- Needed: the end closure of a dry underwater barrel that also carries the tilt drive on its inner side.
- Datum: the barrel's end face, inward positive.
- Barrel: Ø126 outside, Ø104 H8 bore, eight M6 threads on a 116 mm circle, one Ø3 dowel.
- Roller bearing 35 × 60 × 10, from −14.5 to −4.5 mm. Gear housing, Ø71, seated at −6.5 mm and centred on the bearing's outer ring, with eight M3 screws and two Ø2.5 dowels on a 65.5 mm circle.
- Shaft journal Ø29.97, with a 30 × 35 × 3.6 lip seal and a 29.87 × 1.78 X-ring. The shaft's shoulder, Ø41 × 2, lies against the bearing's outboard side.
- Seal retainer, Ø48.1 × 2.2, pressed in from outside, from −27.7 to −25.5 mm.
- A cheek turns outside it, its inner face at −28 mm.
- The barrel has no length to spare for bearing and seals.
- 10 MPa of sea water; 7.1 kN inward on the shaft; 48 N m of joint torque.
- The workshop must be able to draw the cap with its drive. 100 a year.

The barrel's length belongs to the drive, so the seals and bearing sit outboard, in the flange and a boss of Ø105 × 19. The boss stops 1 mm short of the cheek. The M6 heads on the 116 mm circle clear it by 0.5 mm.

An 8 mm flange carries the sea's 10 × π/4 × 104² = 85 kN onto the barrel's end at about 25 MPa, so pressure does not load the screws. The 14 mm spigot has two O-ring grooves and is hollowed to Ø92, which leaves 4 mm under the grooves.

The bearing seat is 8 mm deep. The 2 mm of outer ring left standing centres the gear housing.

I turn the cap from a 6061-T6 slug, drill it from the inner side and hard anodise it, with the bearing seat and the dowel holes masked, since the coat would close them by 0.04 mm. The Ø3 dowel's hole lies outside the O-rings, where its bare wall gets wet, so that dowel is set in PTFE isolating paste. Two M5 jacking threads draw cap and drive out together.

CAD program (FreeCAD, mm):

```python
"""Drive cap. z runs inward from the boss's outer face; the barrel's end face, the brief's datum, lies at z = 27."""

import math
import FreeCAD as App
import Part
from FreeCAD import Vector

BARREL_D = 126
CAP_BOSS_D, CAP_BOSS_L, CAP_FLANGE_T, CAP_PCD = 105, 19, 8, 116
LEAD_IN = 0.5  # chamfer on bores, spigots and rims
SPIGOT_PLAY = 0.04
COAT_GROWTH = 0.04  # what hard anodising adds to a diameter: seal seats, spigots and pilots are wet, so they are coated too
CAP_PLAY = SPIGOT_PLAY + 2 * COAT_GROWTH
BARREL_BORE = 104
CAP_SPIGOT_L = 14
CAP_HOLLOW_D = 92
CAP_GROOVE_D = 100
CAP_GROOVE_W = 3.3
CAP_GROOVES = (30, 35.5)
DOWEL_D = 3
DOWEL_SEAT = 5.5
GEAR_DOWEL_D = 2.5  # it only clocks the gear housing, and leaves 1.5 of wall to the bearing's seat
JOURNAL_D = 30
KEEPER_D = 48
KEEPER_T = 1.5
GLAND_D, GLAND_L = 35, 3.6  # lip seal 30 x 35
X_GROOVE_D = 33
X_GROOVE_W = 2.2
X_GROOVE_AT = 6.5
ROLLER_D = 60
ROLLER_W = 10
ROLLER_AT = 12.5
ROLLER_SHOULDER_T = 2
ROLLER_PROUD = 2  # its outer ring pilots the gear housing
SPLINE_D = 60
DRIVE_D = 71
DRIVE_PCD = (DRIVE_D + SPLINE_D) / 2  # the middle of the gear housing's rim, which is 60 inside and 71 outside
GEAR_ANGLES = (36, 72, 108, 144)
SHIM_AT = ROLLER_AT + ROLLER_W
GEAR_AT = SHIM_AT - ROLLER_PROUD
CAP_SEAT, CAP_L = CAP_BOSS_L + CAP_FLANGE_T, CAP_BOSS_L + CAP_FLANGE_T + CAP_SPIGOT_L
UP = Vector(0, 0, 1)
COARSE = {2: 0.4, 2.5: 0.45, 3: 0.5, 4: 0.7, 5: 0.8, 6: 1}
CLEARANCE = {2: 2.4, 2.5: 2.9, 3: 3.4, 4: 4.5, 5: 5.5, 6: 6.6}
DRILL_POINT = 140


class Holes:
    """Like holes: their mouths, the way these look, the drill, and what follows it."""

    def __init__(self, mouths, way, d, depth, blind=False, finish_d=0, finish_depth=0):
        self.mouths = mouths
        self.way = way
        self.d = d
        self.depth = depth
        self.blind = blind
        self.finish_d = finish_d  # of the tap or reamer
        self.finish_depth = finish_depth


def circle(pcd, count, z=0, first=0):
    angles = [math.radians(first + 360 * k / count) for k in range(count)]
    return [Vector(pcd / 2 * math.cos(a), pcd / 2 * math.sin(a), z) for a in angles]


def mirrored(pcd, angles, z=0):
    return [p for side in (1, -1) for angle in angles for p in circle(pcd, 1, z, side * angle)]


def tapped(mouths, way, size, depth, blind=True):
    pitch = COARSE[size]
    return Holes(mouths, way, round(size - pitch, 2), depth + 2 * pitch * blind, blind, size, depth)


def reamed(mouths, way, depth, blind=True, d=DOWEL_D):
    return Holes(mouths, way, d - 0.2, depth + 0.6 * blind, blind, d, depth)


def passing(mouths, way, size, depth):
    return Holes(mouths, way, CLEARANCE[size], depth)


def drill(part, holes):
    """Cuts a set of holes into the part."""
    r = holes.d / 2
    down = holes.way * -1
    tools = []
    for mouth in holes.mouths:
        tools.append(Part.makeCylinder(r, holes.depth, mouth, down))
        if holes.finish_d:
            tools.append(Part.makeCylinder(holes.finish_d / 2, holes.finish_depth, mouth, down))
        if holes.blind:
            point_l = r / math.tan(math.radians(DRILL_POINT / 2))
            tools.append(Part.makeCone(r, 0, point_l, mouth + down * holes.depth, down))
    return part.cut(tools).removeSplitter()


class Turned:
    """Half section of a round piece. Outside and inside run upward as (diameter, z) or (diameter, z, corner radius); a groove is (from diameter, to diameter, z, width)."""

    def __init__(self, outside, inside, grooves):
        self.outside = outside
        self.inside = inside
        self.grooves = grooves


def polygon_face(corners):
    points = [Vector(d / 2, 0, z) for d, z in corners]
    return Part.Face(Part.makePolygon(points + points[:1]))


def half_section(piece):
    corners = [*piece.outside, *reversed(piece.inside)]
    section = polygon_face([c[:2] for c in corners])
    grooves = [
        polygon_face([(mouth, z), (root, z), (root, z + width), (mouth, z + width)])
        for mouth, root, z, width in piece.grooves
    ]
    return section.cut(grooves).Faces[0]


def turn(piece):
    """Revolves the half section and rounds the corners that have a radius."""
    part = half_section(piece).revolve(Vector(0, 0, 0), UP, 360)
    for d, z, radius in (c for c in [*piece.outside, *piece.inside] if len(c) == 3):
        edges = [
            e for e in part.Edges
            if isinstance(e.Curve, Part.Circle)
            and abs(e.Curve.Radius - d / 2) < 1e-4
            and abs(e.Curve.Center.z - z) < 1e-4
        ]
        part = part.makeFillet(radius, edges)
    return part


def land(d, z0, z1, below=0, above=0):
    """An outside diameter from z0 to z1, with a chamfer at either end."""
    return [*[(d - 2 * below, z0)] * bool(below), (d, z0 + below), (d, z1 - above), *[(d - 2 * above, z1)] * bool(above)]


def bore(d, z0, z1, below=0, above=0):
    """An inside diameter from z0 to z1, with a chamfer at either end."""
    return [(2 * d - x, z) for x, z in land(d, z0, z1, below, above)]


CAP_DOWEL_ANGLE = 22.5
SHAFT_WAY_D = JOURNAL_D + 0.16 + COAT_GROWTH  # a gap that the seals can bridge at 10 MPa
RING_RELIEF_D, RING_RELIEF = 51.5, ROLLER_SHOULDER_T + 0.5
GLAND_AND_SEAT = [
    *bore(KEEPER_D, 0, KEEPER_T, below=0.3),
    *bore(GLAND_D, KEEPER_T, KEEPER_T + GLAND_L, below=0.3),
    *bore(SHAFT_WAY_D, KEEPER_T + GLAND_L, ROLLER_AT - RING_RELIEF, above=0.3),
    *bore(RING_RELIEF_D, ROLLER_AT - RING_RELIEF, ROLLER_AT),
    *bore(ROLLER_D, ROLLER_AT, GEAR_AT, above=LEAD_IN),
]
X_GROOVE = (SHAFT_WAY_D, X_GROOVE_D, X_GROOVE_AT, X_GROOVE_W)
# gear housing screws
GEAR_THREADS = tapped(mirrored(DRIVE_PCD, GEAR_ANGLES, GEAR_AT), UP, 3, 7)
GEAR_DOWELS = reamed([p for angle in (90, 180) for p in circle(DRIVE_PCD, 1, GEAR_AT, angle)], UP, DOWEL_SEAT, d=GEAR_DOWEL_D)
CAP_OUTSIDE = [*land(CAP_BOSS_D, 0, CAP_BOSS_L, below=1), *land(BARREL_D, CAP_BOSS_L, CAP_SEAT, 0.3, 0.2), *land(BARREL_BORE - CAP_PLAY, CAP_SEAT, CAP_L, above=LEAD_IN)]
CAP_SEALS = [(BARREL_BORE, CAP_GROOVE_D, z, CAP_GROOVE_W) for z in CAP_GROOVES]
CAP_SCREWS = passing(circle(CAP_PCD, 8, CAP_SEAT), UP, 6, CAP_FLANGE_T)
CAP_DOWEL = reamed(circle(CAP_PCD, 1, CAP_SEAT, CAP_DOWEL_ANGLE), UP, 3)
CAP_JACKS = tapped(circle(CAP_PCD, 2, CAP_SEAT, -CAP_DOWEL_ANGLE), UP, 5, CAP_FLANGE_T, blind=False)  # two screws draw the cap off its O-rings
CAP_HOLLOW_R = 2
CAP_MOUTH = [(CAP_HOLLOW_D, CAP_L - LEAD_IN), (CAP_HOLLOW_D + 2 * LEAD_IN, CAP_L)]
DRIVE_CAP = Turned(CAP_OUTSIDE, [*GLAND_AND_SEAT, (CAP_HOLLOW_D, GEAR_AT, CAP_HOLLOW_R), *CAP_MOUTH], [X_GROOVE, *CAP_SEALS])

cap = turn(DRIVE_CAP)
cap = drill(cap, CAP_SCREWS)
cap = drill(cap, CAP_DOWEL)
cap = drill(cap, CAP_JACKS)
cap = drill(cap, GEAR_THREADS)
cap = drill(cap, GEAR_DOWELS)

result = cap
Part.show(result)
```
